This part carries a cam's push to a pump piston: 393 N from the liquid and up to 58 N from a return spring, over a 5 mm stroke, 153 times a minute. Distances are forward from the roller's axis at mid stroke: the roller is 16 mm across and 12 mm wide on a 5 x 24 mm pin, whose ends run in a guide's slots; a greased bronze guide has a 20 mm bore from -4 to 34 mm and a 10 mm bore from there to 42 mm, and the spring, 13.8 mm inside and 17 mm outside, fills 15 to 34 mm. At 45 mm sits a rubber diaphragm 1 mm thick with a 6.7 mm hole, to be squeezed to 0.8 mm by the piston, which has a 10 mm end face and an M5 stud 8 mm long; the yearly number is 2,400.

Sliding in bronze calls for a hard, ground surface, while the pin's press fit and the piston's thread are safer in soft steel. Case-hardening 16MnCr5 allows both: I harden the outside of the head and of the stem, to 60 HRC and 0.6 mm deep, and then grind. The case must reach the stem's front end, because the 10 mm bore runs on the stem from 31.5 to 44.5 mm, right over the thread. Stop-off paste keeps the carbon out of the pin hole and its rims, the fork slot, the thread and the boss; round the thread, 1.9 mm of the stem's wall stays soft.

The head is 19.92 mm across and 21 mm long, and its front shoulder carries the spring. The stem is 9.95 mm. A fork slot 12.1 mm wide and 15 mm deep takes the roller with 1 mm free in front of it, and the roller stands 2 mm out of the fork to meet the cam. The fork's sides are 3.9 mm thick at the pin, so the pin bears on them with 451 / (2 x 3.9 x 5) = 12 MPa.

At the front, a boss 6.5 mm across and 0.8 mm high passes through the diaphragm. The piston seats on it, so the rubber is squeezed by 0.2 mm and no more. Tightened to 2 N m, the M5 stud pulls the piston onto the boss with about 2,000 N. The ring left round the thread carries this and the liquid's push, (2,000 + 393) / 13.5 = 177 MPa, well below the quenched core's yield of about 600 MPa.

The part in FreeCAD (millimetres):

```python
"""Push rod. z points forward from the fork's rear end, which is 6 mm behind the roller's axis."""

import FreeCAD as App
import Part
from FreeCAD import Vector

PISTON = 10
CAM_PITCH = 27
GUIDE = 20
GUIDE_PLAY = 0.08  # off the push rod's head; the bronze guide's bore closes a little when the guide is pressed into its block, most at the slotted end
PILOT_H = 3
CAM_Z = -69
ROLLER = (5, 8, 16, 12)
ROLLER_IN = 6
FORK = (12.1, 15)
ROD_FACE, ROD_HEAD = CAM_Z + CAM_PITCH - ROLLER_IN, 21
ROD_LENGTH = PILOT_H - ROD_FACE
SQUEEZED = 0.8
ROD_BOSS = 6.5
POINT = 0.3  # a drill's point is 0.3 of its diameter long


def drilled(d, depth, top=0):
    """A blind hole down from top, as (diameter, z) steps."""
    return [(d, top), (d, -depth), (0, -depth - POINT * d)]


def tapped(d, pitch, thread, depth, top=0):
    return [(d, top), (d, -thread), *drilled(d - pitch, depth, -thread)]


PUSH_ROD = [(GUIDE - 1, 0), (GUIDE - GUIDE_PLAY, 0.5), (GUIDE - GUIDE_PLAY, ROD_HEAD), (PISTON + 1, ROD_HEAD), (PISTON - 0.05, ROD_HEAD + 0.5), (PISTON - 0.05, ROD_LENGTH - 0.3), (9.4, ROD_LENGTH),
            (ROD_BOSS, ROD_LENGTH), (ROD_BOSS, ROD_LENGTH + SQUEEZED)]


def turned(steps):
    """Revolves (diameter, z) steps about z."""
    points = [Vector(0, 0, steps[0][1]), *[Vector(d / 2, 0, z) for d, z in steps if d], Vector(0, 0, steps[-1][1])]
    profile = Part.Face(Part.makePolygon(points + points[:1]))
    return profile.revolve(Vector(0, 0, 0), Vector(0, 0, 1), 360)


ROD_THREAD = tapped(5, 0.8, 9.5, 12)

rod = turned(PUSH_ROD)
rod = rod.cut(turned(ROD_THREAD).translated(Vector(0, 0, ROD_LENGTH + SQUEEZED)))
rod = rod.cut(Part.makeBox(FORK[0], GUIDE, FORK[1], Vector(-FORK[0] / 2, -GUIDE / 2, 0)))
rod = rod.cut(Part.makeCylinder(ROLLER[0] / 2, GUIDE, Vector(-GUIDE / 2, 0, ROLLER_IN), Vector(1, 0, 0)))

result = rod.removeSplitter()
Part.show(result)
```
